This right-hand wall of a 682 mm tall portable rack guides microplates in a 128.6 × 86.4 mm shaft, and carries 17.5 N, half the stack, on a gripper that a clamp pulls 3.3 mm outward about 15 mm above the foot and that must return by itself. From the shaft's centre at the foot (x right, y back, z up), the lowest 30 mm enter a seat reaching x = 66 and y = ±44.9, with a 4 mm lock pin at y = -33, z = 8.75 and a rear sensor at x = 38, z = 17.5 to 23.5; the gripper mounts at y = ±13, z = 28.5, and brackets at y = ±32, z = 90, at y = -32, z = 631 and behind at x = 52, z = 646. A door closes the front above z = 50, plates also enter from below, the rack seats either way round, weight matters because it is hand-carried, and 400 ethanol-proof walls are needed yearly.

Between the shaft's face at 64.3 mm and the seat at 66 mm there is room for 1.5 mm sheet and 0.2 mm of clearance. Laser-cut, bent 304 makes guide, flanges and spring in one piece and stands ethanol.

Two slits free a 40 mm tab up to z = 135. A 26 mm opening leaves it two 7 mm legs, about a third as stiff as the full strip. Pulled 3.3 mm over some 120 mm, they see 1.5 × 193,000 × 1.5 × 3.3 / 120² = 100 MPa, so they spring back.

The long window, 48 mm wide at the top, saves 21,000 mm² × 1.5 mm × 7.9 g/cm³ = 0.25 kg.

The rear flange stiffens the full height and widens into a flag for the sensor. The front flange stops at z = 47, below the door. Slanted flange ends lead plate corners past, whether rising or sinking. Lock holes at y = ±33 let the rack lock either way round.

The part in build123d (millimetres):

```python
"""Right wall."""

from build123d import *

CLEAR = {2.5: 2.9, 3: 3.4, 4: 4.5, 5: 5.5}  # clearance holes
HEAD_H = 42
SEAT = 12
BAY = 27.5
RACK_EYE = 38
CYLINDER_H = 13.5
CLAMP_Z = BAY - 0.5 * CYLINDER_H
LOCK_Y = -33
RACK_H, WALL_T, SHAFT_X, SHAFT_Y = 682, 1.5, 64.3, 43.2
WALL_X, WALL_Y = SHAFT_X + WALL_T, SHAFT_Y + WALL_T
FRONT_EDGE, REAR_EDGE, BEND_X, RAMP = 54, 47, 62.5, 12
LEDGE = 23
TAB_W = 40
TAB_ROOT = 135
TAB_SCREWS = [(-13, 28.5), (13, 28.5)]
BRACKET_Z = (90, 646)
LINK_Z = 631
WALL_SCREW_Y, FLANGE_SCREW = 32, (52, BRACKET_Z[1])
WALL_SCREWS = [(WALL_SCREW_Y, BRACKET_Z[0]), (-WALL_SCREW_Y, BRACKET_Z[0]), (-WALL_SCREW_Y, LINK_Z)]
DOOR_L = 632
FACE = Plane.XZ
SIDE = Plane.YZ
INWARD, CUT = Plane((0, 0, 0), x_dir=(0, -1, 0), z_dir=(-1, 0, 0)), Mode.SUBTRACT


def block(xs, ys, zs, mode=Mode.ADD):
    """A box between three pairs of limits."""
    with Locations((sum(xs) / 2, sum(ys) / 2, sum(zs) / 2)):
        Box(*(abs(b - a) for a, b in (xs, ys, zs)), mode=mode)


def boss(plane, d, start, end, at=((0, 0),), mode=Mode.ADD):
    """Cylinders at points of a plane, between two heights over it."""
    with BuildSketch(plane.offset(start)) as circles:
        with Locations(*at):
            Circle(d / 2)
    extrude(circles.sketch, end - start, dir=plane.z_dir, mode=mode)


def holes(plane, d, start, end, at=((0, 0),)):
    boss(plane, d, start, end, at, CUT)


def countersinks(plane, size, at):
    """Seats for ISO 10642 screws."""
    with Locations(plane), Locations(*at):
        CounterSinkHole(CLEAR[size] / 2, 1.12 * size, counter_sink_angle=90)


def outline(*corners, mode=Mode.ADD):
    """A polygon in the open sketch; a corner's third number is its radius."""
    with BuildSketch() as shape:
        Polygon(*[c[:2] for c in corners], align=None)
        for x, y, radius in (c for c in corners if len(c) == 3):
            fillet(shape.vertices().sort_by_distance((x, y))[0], radius)
    face = shape.face()
    add(face if face.normal_at().Z > 0 else -face, mode=mode)


def strip(thickness, radius, *path):
    """The section of bent sheet about its middle line, in the open sketch."""
    with BuildSketch() as section:
        with BuildLine():
            FilletPolyline(*path, radius=radius + thickness / 2)
        trace(line_width=thickness)
    add(section.sketch)


def both(points):
    return [(s * x, y) for s in (1, -1) for x, y in points]


x, y, support = SHAFT_X + WALL_T / 2, SHAFT_Y + WALL_T / 2, RACK_H - DOOR_L - 3
with BuildPart() as wall:
    with BuildSketch():
        strip(WALL_T, WALL_T, (REAR_EDGE, y), (x, y), (x, -y), (FRONT_EDGE, -y))
    extrude(amount=RACK_H, dir=(0, 0, 1))
    block((0, WALL_X), (-WALL_Y, -40), (support, RACK_H), CUT)  # above the front flange, the door closes the front
    block((RACK_EYE - 3, REAR_EDGE), (SHAFT_Y, WALL_Y), (RAMP, HEAD_H - SEAT))  # the flag that a rack sensor sees
    with BuildSketch(FACE):  # slanted ends lead the plates' corners past the flanges
        outline((0, 0), (BEND_X, 0), (FRONT_EDGE, RAMP), (0, RAMP))
    extrude(amount=WALL_Y, both=True, mode=CUT)
    with BuildSketch(FACE):
        outline((BEND_X, support), (FRONT_EDGE, support), (FRONT_EDGE, support - RAMP))
    extrude(amount=WALL_Y, mode=CUT)
    with BuildSketch(SIDE.offset(SHAFT_X)):
        with BuildLine():  # the long window, open at the top
            flank = ThreePointArc((4, 172), (18, 296), (24, 520))
            Line((24, 520), (24, RACK_H))
            mirror(about=Plane.YZ)
            Line((24, RACK_H), (-24, RACK_H))
            TangentArc((4, 172), (-4, 172), tangent=-(flank % 0))
        make_face()
        with Locations((0, 88)):  # the opening that softens the spring tab
            SlotOverall(100, 26, rotation=90)
        with Locations(*both([(TAB_W / 2 + 1, TAB_ROOT / 2)])):
            SlotOverall(TAB_ROOT, 2, rotation=90)
        Rectangle(TAB_W + 4, 2 * LEDGE)
    extrude(amount=WALL_T, dir=(1, 0, 0), mode=CUT)
    fillet(wall.edges().filter_by(Axis.X).group_by(Axis.Z)[-1].filter_by_position(Axis.Y, -41, 25), 5)
    countersinks(INWARD.offset(-SHAFT_X), 2.5, [(-y, z) for y, z in TAB_SCREWS + WALL_SCREWS])
    countersinks(FACE.offset(-SHAFT_Y), 2.5, [FLANGE_SCREW])
    holes(SIDE, 6, SHAFT_X, WALL_X, both([(LOCK_Y, CLAMP_Z - SEAT)]))  # it locks either way round

result = wall.part
```
